- A bare bar on a robotic mower's flank that touches a dock's sprung contact and carries the charging current inside.
- Datum: the outer face of the shell's flank, outward positive.
- A plastic backing panel has a groove 9 mm wide with its floor at +2, and two leg holes, slots 6 mm wide and 10 mm long. Their outer ends are rounded about the legs' axes, 192 mm apart, and they reach inward from there to clear the bends.
- The shell is double-walled. Inside, washers end at -28.5, and there is free room to -45.
- The shell's holes take sleeves with a 5.3 mm bore.
- The lead joins at one leg.
- 15 A. The dock may touch anywhere along the bar and rubs it at every docking.
- Rain and fertiliser; 4,000 a year.

One bent rod can be contact, terminal and fastener at once. I take 5 mm stainless 304, thread it M5 for 16 mm at both ends, then bend it into a wide U with legs 192 mm apart.

Its centre line lies 4.5 mm out, so the rod rests on the groove's floor. The bends have a centre-line radius of 7.5 mm, which leaves 177 mm of straight bar for the dock to find. The legs reach 40 mm in, far enough for a lock nut behind the washer with about 5 mm of thread to spare.

Copper or brass would conduct better, but they tarnish in fertiliser and wear under the rubbing. The price is some heat. From the far end to the lead is about 236 mm, or 8.7 mΩ, so 15 A loses 0.13 V and 2 W. I accept that on an open bar in the air.

The part in CadQuery (millimetres):

```python
"""Charging contact."""

import cadquery as cq

BAR_D = 5
BAR_SPAN = 192
BAR_R = 7.5
BAR_RISE = 4.5
BAR_LEG = 40


def make_charging_contact():
    path = (
        cq.Workplane("XZ")
        .moveTo(-BAR_SPAN / 2, -BAR_LEG)
        .lineTo(-BAR_SPAN / 2, BAR_RISE - BAR_R)
        .tangentArcPoint((-BAR_SPAN / 2 + BAR_R, BAR_RISE), relative=False)
        .lineTo(BAR_SPAN / 2 - BAR_R, BAR_RISE)
        .tangentArcPoint((BAR_SPAN / 2, BAR_RISE - BAR_R), relative=False)
        .lineTo(BAR_SPAN / 2, -BAR_LEG)
    )
    return (
        cq.Workplane("XY", origin=(-BAR_SPAN / 2, 0, -BAR_LEG))
        .circle(BAR_D / 2)
        .sweep(path)
    )


result = make_charging_contact()
```
